Behind the folding lid of a console drawer, the hinges and wires need a cover that keeps fingers out and lies level with the shut lid. Take the hinge axis as datum, in mm. The lid's back is 11.5 above it; its central tongue, 260 wide, reaches 12 behind the axis (its cable grommet 14, 10.3 up) and swings back and down as the lid opens through 108 degrees, while the full-width lid begins 21 ahead. The drawer's rear ledge, 10.5 up, runs from 37.5 to 23.5 behind. Rails leave 396 of width, the drawer's side walls, 9.5 up, stand 392.2 apart inside, and a fixed cover stands 40 behind when the drawer is home. Screens in front of the hinges, from 132 to 193 either side of centre and 16 to 17 ahead, end 3 above the axis. A rubber cable grommet, its top 7 up, sits in an open slot in the drawer's rear wall 150 left of centre and must not lift out. 3,000 a year.

The lid's tongue has to swing through the middle, so the cover is U-shaped: a strip across the back and an arm over each hinge. It is 1 mm DC01 steel, turret punched, folded and powder coated. Lying on the ledge, 10.5 mm up, its top comes level with the lid at 11.5.

The gap between the arms is 264 mm, 2 mm clear of the tongue on each side. The strip ends 16.5 mm behind the axis. The grommet on the tongue swings on a 17.4 mm radius, and the strip's nearest edge is 19.6 mm from the axis, so they clear by 2.2 mm. The tightest spot comes with the lid fully open: at 108 degrees the tongue's flat back stands 0.6 mm from the strip's top edge, and each degree more would take off 0.3 mm.

Each arm ends 17 mm ahead of the axis, 4 mm short of the lid, and folds down 8.5 mm to meet the hinge screen edge to edge.

A 4.5 mm lip along the back reaches down to 7 mm above the axis, just on top of the drawer's grommet, and keeps it in its slot. Two countersunk M3 screws hold the cover to the ledge, with nothing standing proud.

The part in OpenSCAD (millimetres):

```openscad
/* Hinge cover. The hinge axis lies at y = 238, z = 31; +x is the user's left, +y ahead (towards the user), +z up. */

$fn = 96;
eps = 0.01;

THIN = 1; // sheet gauges; every inside radius is one thickness
THICK = 1.2;
FIT = 0.25; // room on each side of a coated piece that lies in another
HEAD = 5; // small countersunk heads, whose cone ends within the sheet
CLEAR = 3.6;
HEIGHT = 42.5;
RAIL_X = 219.5;
RAIL_T = 1.5;
WEB_X = RAIL_X - RAIL_T;
SPACER = [7.5, 30];
SLIDE_W = 13.2;
SLIDE_X = WEB_X - SPACER[0];
HARNESS_Z = 33;
NECK = 10;
TRAY_X = SLIDE_X - SLIDE_W;
TRAY_Y = [200.5, 577.5];
TRAY_IN = TRAY_X - THICK;
DECK_X = TRAY_IN - FIT;
STRIP_Y = 221.5;
BLOCK_X = 132;
BLOCK_Y = 255;
BLOCK_LIP = 8.5;
STRIP_SCREW = [130, 209];

t = THIN;
bend = 2 * THIN;
y0 = TRAY_Y[0] - THIN;
half = DECK_X;
front_z = HARNESS_Z + NECK / 2; // lower edge of the back lip, which holds the drawer's cable grommet down
lip_z = HEIGHT - BLOCK_LIP;

// points of a quarter turn or less about c, from angle a to angle b
function arc(c, r, a, b, n = $fn / 4) =
    [for (i = [0 : n]) let (w = a + (b - a) * i / n) c + r * [cos(w), sin(w)]];

// the bent sheet, seen from the side
module profile() {
    back = [y0 + bend, HEIGHT - bend];
    front = [BLOCK_Y - bend, HEIGHT - bend];
    polygon(concat(
        [[y0, front_z]],
        arc(back, bend, 180, 90),
        arc(front, bend, 90, 0),
        [[BLOCK_Y, lip_z], [BLOCK_Y - t, lip_z]],
        arc(front, bend - t, 0, 90),
        arc(back, bend - t, 90, 180),
        [[y0 + t, front_z]]
    ));
}

// the opening between the two arms, for the lid's tongue
module opening() {
    translate([-BLOCK_X, STRIP_Y, 0])
        cube([2 * BLOCK_X, BLOCK_Y - STRIP_Y + eps, HEIGHT + eps]);
}

// countersunk screw hole, down from z = 0
module screw_hole() {
    sink = (HEAD - CLEAR) / 2;
    translate([0, 0, -t - eps])
        cylinder(d = CLEAR, h = t + 2 * eps);
    translate([0, 0, -sink])
        cylinder(r1 = CLEAR / 2, r2 = HEAD / 2 + eps, h = sink + eps);
}

module cover() {
    difference() {
        rotate([90, 0, 90])
            linear_extrude(height = 2 * half, center = true)
                profile();

        opening();

        for (s = [1, -1])
            translate([s * STRIP_SCREW[0], STRIP_SCREW[1], HEIGHT])
                screw_hole();
    }
}

cover();
```
